This is the top of the control box on a driverless truck, indoors, 200 a year. The box sits between two upright legs and has a removable front.

Datum: x from the middle, y from the legs' front faces, positive backwards. The legs' inner faces are at x ±360. The back panel's outer face is at y 154, and its top edge ends under the roof. The front's inner face is at y -45 as far as x ±245, then sweeps back to y -20 at x ±394, where its sides run straight to the legs. The front must come off forwards without rubbing.

On top go a beacon with a 22 mm threaded stem at (157, 60) and a 0.9 kg router, fixed from below by M4 screws at (-225, 90) and (15, 90), with its leads going down at (-105, 90). The lidar's leads come in at (70, 30) through an 18 mm grommet hole.

The roof carries about 1 kg, so it is a flat 2 mm sheet of DC01, cut in one pass with all its holes. Bent edges aren't needed, because it is welded to both legs and rests on the back panel.

Its outline is T-shaped. Between the legs it is 720 mm wide and runs back to y 154, covering the back panel's top edge. In front of the legs it widens to 782 mm and follows the swept front. It stays 1 mm behind the front's flat middle and 3 mm inside its sides, so that the painted front slides off without rubbing.

The beacon's hole is 22.3 mm, the standard size for a 22 mm stem, and its nut sits underneath. The router's leads and the lidar's leads each get an 18 mm hole, the lidar's with the grommet. A grommet's lip would hold the router off the roof, but on a bare cut edge its leads would chafe as the truck shakes. So the router's hole is deburred on both faces, and the leads run through it in a split braided sleeve, at most 14 mm outside, which leaves 2 mm all round. The sleeve reaches up to the router's underside and is tied to the leads just below the roof, so that it can't slip down off the edge. Two 4.5 mm holes take the router's screws from below, so no screw heads show on top.

The part in CadQuery (millimetres):

```python
"""Box roof. Its top face is at z = 0. The legs' front faces are at y = 560 here, so each y is 560 more than in the brief."""

import cadquery as cq


def both_halves(half):
    """The corners of a symmetric outline from those of its right half."""
    return half + [(-corner[0], *corner[1:]) for corner in half[::-1]]


def grid(us, vs):
    return [(u, v) for u in us for v in vs]


def around(centre, spots):
    return [(centre[0] + u, centre[1] + v) for u, v in spots]


CLEAR = {3: 3.4, 4: 4.5, 5: 5.5, 6: 6.6, 8: 9, 10: 11, 12: 13.5, 16: 17.5, 20: 22}
PANEL_HOLE = 22.3
GANTRY_Y, GANTRY_BOX = 640, (160, 40, 4, 6)  # box section: depth, thickness, wall, corner
UPPER_X = 380
GANTRY_FRONT = GANTRY_Y - GANTRY_BOX[0] / 2
GANTRY_BACK = GANTRY_Y + GANTRY_BOX[0] / 2
BOX_HALF = 396
BOX_FACE_Y = 513
BOX_FLAT = 245
BOX_WING_Y = 538
BOX_T = 2
BOX_INSIDE = UPPER_X - GANTRY_BOX[1] / 2
BOX_PLAN = [(BOX_FLAT, BOX_FACE_Y + 3), (BOX_HALF - 5, BOX_WING_Y + 3), (BOX_HALF - 5, GANTRY_FRONT), (BOX_INSIDE, GANTRY_FRONT), (BOX_INSIDE, GANTRY_BACK - 6)]
BEACON = (157, 620)
RADIO = (-105, 650)
RADIO_SCREWS = grid((-120, 120), (0,))
ROOF_HOLE, ROOF_HOLE_D = (70, 590), 18


roof = (
    cq.Workplane("XY")
    .polyline(both_halves(BOX_PLAN))
    .close()
    .extrude(-BOX_T)
    .faces(">Z")
    .workplane(origin=(0, 0, 0))
    .pushPoints([BEACON])
    .hole(PANEL_HOLE)
    .pushPoints([RADIO, ROOF_HOLE])
    .hole(ROOF_HOLE_D)  # the router's is deburred and its leads run in a sleeve; the lidar's has a grommet
    .pushPoints(around(RADIO, RADIO_SCREWS))
    .hole(CLEAR[4])
)

result = roof
```
